Lower half of a toy car's gearbox, 50,000 a year. Children should see the gears turn. Datum: the rear axle's axis at the car's middle; x across to the car's left, y ahead. The seam with the lid is the level plane through the axle.

- Motor: axis y 43.6, 24.4 mm across, from x −2 back to −14.3, with 6 mm bosses. Two tabs behind it, 2.4 mm high and centred on the seam, stand 8 mm to either side of its axis and reach x −16.8.
- Gear pins, 2 x 16 mm: y 29.4 from x −2; y 15.2 from x 2. They carry gears 8 mm long and 23.2 mm across, from x 2 and from x 6, with 0.2 mm of float at each end.
- Axle: 8 mm, with a wheel 25.2 mm across from x 10.5 to 14, and a shoulder at x 16.8. Wheel hubs end at x ±20 and need 0.5 mm of float.
- Lid: 4.6 mm bosses for 2.3 x 8 mm screws reach 0.8 mm below the seam at (11.5, 50), (−10, 20) and (−10, −8.6). A notch 3 mm wide and 0.45 mm deep at x −16 in front passes two 1.2 mm leads.
- A chassis wall stands at y 58.1, from 8 mm above the seam upward. Chassis hooks at y 43.5 and −11.5 on both sides reach 2.5 mm below the seam, 19.8 mm from the middle; the floor is 33.5 mm down.

The axle gives up to 0.1 N m.

Everything in the gearbox lies across the car with its axis in the seam. So this half can be a tray of open half-round seats, and assembly is laying parts in from above. Tinted see-through ABS, injection moulded, shows the gears.

The case is 39 mm wide, which gives the hubs their float, and 14.5 mm deep. With a 1.2 mm wall the largest wheel clears the floor of the case by 0.7 mm, and 19 mm remain under the car.

A wall at the motor's face, two cradles and a rib behind it hold the motor. Each pin lies in two seats that leave 0.35 mm at its ends for length tolerance. The teeth push with only 0.1 / 0.01225 = 8 N, so plain ribs carry them. Solid seats would be blocks 3.6 mm thick on a 1.2 mm wall, three times the wall, which sink and may hold voids that show in a see-through case. So each is cored from below with a slot 1.8 mm wide and 3 mm long that ends 1.2 mm under the pin and leaves 0.9 mm on both sides. The steel that forms the slot stands 12.3 mm tall; for a slot only 1.2 mm wide it would bend about three times as far under the melt. The axle runs in 8.2 mm bores, 2.5 mm long where the walls are thickened.

Screws enter from below through wells and bite 6.5 mm into the lid's bosses. A notch like the lid's leaves 0.9 mm for the 1.2 mm leads, so the halves pinch them and no pull reaches the motor's tabs.

The part in CadQuery (millimetres):

```python
"""Gear case. x runs to the car's left, y to the rear (the brief's y with its sign turned), z up from the seam."""

from math import radians, tan
import cadquery as cq

WALL = 1.5
DRAFT = 1
RIB_DRAFT = 0.6
RIB = 1.2
JOURNAL_PLAY = 0.2
CLEAR_D = 2.5
BOSS_D = 4.6
WELL_D = 4.8
SPIGOT = 0.8  # a boss enters the other shell so far
SCREW_SEAT = SPIGOT + WALL
TYRE_R = 33.5
AXLE_Z = TYRE_R
AXLE_D = 8
REAR_HUB_X = 20
END_FLOAT = 0.5
DECK_Z = 49.5
MODULE = 0.5
PINION_TEETH, WHEEL_TEETH, LAST_TEETH = 12, 45, 49
WHEEL_W = 3
PINION_W = 4.5
COLLAR_H = 0.5
GEAR_FLOAT = 0.2
STAGE = 4  # from one wheel to the next, along the pins
FIRST_WHEEL = 4.5  # from the motor's face
PIN_D = 2
PIN_L = 16
PIN_POST_D = 4
PIN_ROOM = 0.35  # at each end of an ISO 2338 pin, which may be 0.5 over its length
PIN_SLOT, PIN_SLOT_AT = (3, 1.8), 1.4  # cores a pin's seat; its middle lies so far from the pin's end
CLOSER = 0.05  # under load the gears part by the play of their bores
CENTRES = MODULE * (PINION_TEETH + WHEEL_TEETH) / 2 - CLOSER
LAST_CENTRES = MODULE * (PINION_TEETH + LAST_TEETH) / 2 - CLOSER
TRAIN_L = 2 * CENTRES + LAST_CENTRES
CLUSTER_L = COLLAR_H + WHEEL_W + PINION_W
PIN_SEAT = (PIN_L - CLUSTER_L) / 2 - GEAR_FLOAT
CLUSTERS = [(k * CENTRES, FIRST_WHEEL + (k - 1) * STAGE - COLLAR_H) for k in (1, 2)]  # along the train, and from the motor's face
MOTOR_D = 24.4
MOTOR_L = 12.3
MOTOR_BOSS = (6, 1.2)
CASE_X, CASE_FRONT, CASE_REAR, CASE_H, CASE_CORNER = REAR_HUB_X - END_FLOAT, -58, 14.7, DECK_Z - WALL - AXLE_Z, 8
CASE_WALL, MOTOR_FACE_X = 1.2, -2
CASE_SCREWS = [(11.5, -50), (-10, -20), (-10, 8.6)]
CASE_LEAD_X = -16
LEAD_D, LEAD_PINCH = 1.2, 0.3  # 28 AWG


def lean(height, angle=DRAFT):
    """How far a drafted face moves over a height."""
    return abs(height) * tan(radians(angle))


def block(size, z0, z1, at=(0, 0), angle=DRAFT):
    """A drafted box, at true size on z0."""
    return cq.Workplane("XY", origin=(*at, z0)).rect(*size).extrude(z1 - z0, taper=angle)


def rib(size, tip, root, at=(0, 0), angle=RIB_DRAFT):
    """A rib, at true size on its tip."""
    grown = [side + 2 * lean(tip - root, angle) for side in size]
    return block(grown, root, tip, at, angle)


def turned(points, at=(0, 0)):
    """A round body about z, from its (radius, z) outline."""
    return cq.Workplane("XZ").polyline(points).close().revolve(360, (0, 0, 0), (0, 1, 0)).translate((*at, 0))


def post(d, tip, root, at=(0, 0), angle=RIB_DRAFT):
    """A drafted boss or core pin, d across at its tip."""
    return turned([(0, tip), (d / 2, tip), (d / 2 + lean(tip - root, angle), root), (0, root)], at)


def screw_well(at, side, depth):
    """The room for a screw in the shell that holds its head; the seam is z = 0 and that shell lies toward side."""
    steps = [(0, 0), (BOSS_D / 2 + 0.1, 0), (BOSS_D / 2 + 0.1, SPIGOT), (CLEAR_D / 2, SPIGOT), (CLEAR_D / 2, SCREW_SEAT), (WELL_D / 2, SCREW_SEAT), (WELL_D / 2 + lean(depth, RIB_DRAFT), depth), (0, depth)]
    return turned([(r, side * z) for r, z in steps], at)


def lying(d, x0, x1, y):
    """A round seat along x, half in each shell of the gearbox."""
    return cq.Workplane("YZ", origin=(x0, y, 0)).circle(d / 2).extrude(x1 - x0)


def case_body(inset=0):
    """The lower half of the gearbox as a solid."""
    return (
        block((2 * (CASE_X - inset), CASE_REAR - CASE_FRONT - 2 * inset), 0, inset - CASE_H, (0, (CASE_FRONT + CASE_REAR) / 2))
        .edges("|X").edges("<Z").fillet(CASE_CORNER - inset)
        .edges().filter(lambda e: e.Center().z < -0.1 and abs(e.Center().x) > CASE_X - 3).fillet(2 - inset)
    )


def case_half(boss_d):
    """What both halves of the gearbox share, drawn below the seam."""
    floor, motor_y = -CASE_H, -TRAIN_L
    room = case_body(CASE_WALL)
    for x in (MOTOR_FACE_X + RIB / 2 + 0.15, MOTOR_FACE_X - 3, MOTOR_FACE_X - 7.5):  # wall at the motor's face, and two cradles
        room = room.cut(rib((RIB, MOTOR_D + 5), 0, floor, (x, motor_y - 0.5)))
    room = room.cut(rib((1, 20), -MOTOR_D / 20 - 0.05, floor, (MOTOR_FACE_X - MOTOR_L - 0.65, motor_y)))  # backs the motor, and keys it by its tabs
    for along, low in CLUSTERS:
        for face, way in ((MOTOR_FACE_X + low - GEAR_FLOAT, -1), (MOTOR_FACE_X + low + CLUSTER_L + GEAR_FLOAT, 1)):
            length = PIN_SEAT + PIN_ROOM + 0.9 if CASE_X - face > PIN_SEAT + 4 else CASE_X - face  # a seat near the wall joins it
            room = room.cut(rib((length, PIN_POST_D - 0.4), 0, floor, (face + way * length / 2, motor_y + along)))
    for side in (1, -1):
        room = room.cut(rib((2, AXLE_D + 3), 0, floor, (side * (CASE_X - WALL), 0)))
    for at in CASE_SCREWS:
        room = room.cut(post(boss_d, 0, floor, at))

    half = (
        case_body()
        .cut(room)
        .cut(lying(MOTOR_D + 0.04, MOTOR_FACE_X - MOTOR_L, MOTOR_FACE_X - 1, motor_y))
        .cut(lying(MOTOR_BOSS[0] + 0.1, MOTOR_FACE_X - MOTOR_L - 2, MOTOR_FACE_X + 2, motor_y))
    )
    for along, low in CLUSTERS:
        start = MOTOR_FACE_X + low - GEAR_FLOAT - PIN_SEAT
        half = half.cut(lying(PIN_D + 0.02, start - PIN_ROOM, start + PIN_L + PIN_ROOM, motor_y + along))
        for x in (start + PIN_SLOT_AT, start + PIN_L - PIN_SLOT_AT):  # solid seats would sink, so they are cored from outside
            half = half.cut(rib(PIN_SLOT, -PIN_D / 2 - CASE_WALL, floor - 1, (x, motor_y + along)))
    half = half.cut(lying(AXLE_D + JOURNAL_PLAY, -CASE_X - 1, CASE_X + 1, 0))
    # the halves pinch the leads, and so relieve the motor's tabs
    leads = cq.Workplane("XY", origin=(CASE_LEAD_X, CASE_FRONT, 0)).box(2 * LEAD_D + 0.6, 4 * WALL, LEAD_D - LEAD_PINCH)
    return half.cut(leads)


case = case_half(WELL_D + 2 * RIB)
for at in CASE_SCREWS:
    case = case.cut(screw_well(at, -1, CASE_H + 1))

result = case
```
